- Carries the door's safety switch on the roof of a hot-water parts washer.
- Datum: the roof's front edge, distances to the rear; heights from the roof's top.
- Roof: 3 mm sheet with steam below it; it must not be pierced.
- Switch: 31 wide, 31 high, 96 long, standing from 20 mm in front of the edge to 76 mm behind it. Two M4 × 35 screws pass down through its full height, 20 mm apart across it and 13 mm behind the edge.
- The door's top is level with the roof and swings out from under the switch's overhanging front.
- Load: the opening door pulls the switch's tongue forward, 15.5 mm above the switch's base. Allow 100 N for a jerk.
- Up to 80 °C, with some steam at the door's gap.
- One a machine, 150 a year.

The switch needs threads that do not go through the roof, and its front end must clear a moving door. A 6 mm plate welded on the roof does both.

The M4 × 35 screws pass 31 mm of switch and engage 4 mm, nearly six threads, without reaching the roof. The same 6 mm is the gap between the switch's overhang and the door's top.

The plate is 37 mm wide, 3 mm more than the switch on each side. It is 70 mm long and starts flush with the roof's edge, so it carries most of the body behind the screws.

A 100 N jerk tips the switch about the plate's front edge. The screws, 13 mm behind it, share 100 × 15.5/13 = 119 N, about 60 N each, which M4 holds easily.

It is laser-cut S235, drilled and tapped before welding. The holes go right through the plate, and to finish them on the machine the drill's point would have to run about 1 mm into the 3 mm roof. The threads are plugged while the plate is welded on and coated with the roof.

The part in CadQuery (millimetres):

```python
"""Switch pad. The origin is the middle of its underside, which lies on the roof; y points to the rear.

The roof's front edge, the brief's datum, lies at y = -35 here. SEAM_Y and SWITCH_Y, the row of screws,
count from the machine's origin; only the 13 mm between them matters.
"""

import cadquery as cq

SEAM_Y = -30  # where the door meets the cabinet
PAD_T = 6
SWITCH_Y = -17
SWITCH_W = 31
SWITCH_HOLES = 20
SWITCH_PAD = (SWITCH_W + 6, 70)

result = (
    cq.Workplane("XY")
    .rect(*SWITCH_PAD)
    .pushPoints([(side * SWITCH_HOLES / 2, SWITCH_Y - SEAM_Y - SWITCH_PAD[1] / 2) for side in (-1, 1)])
    .circle(4 / 2)
    .extrude(PAD_T)
)
```
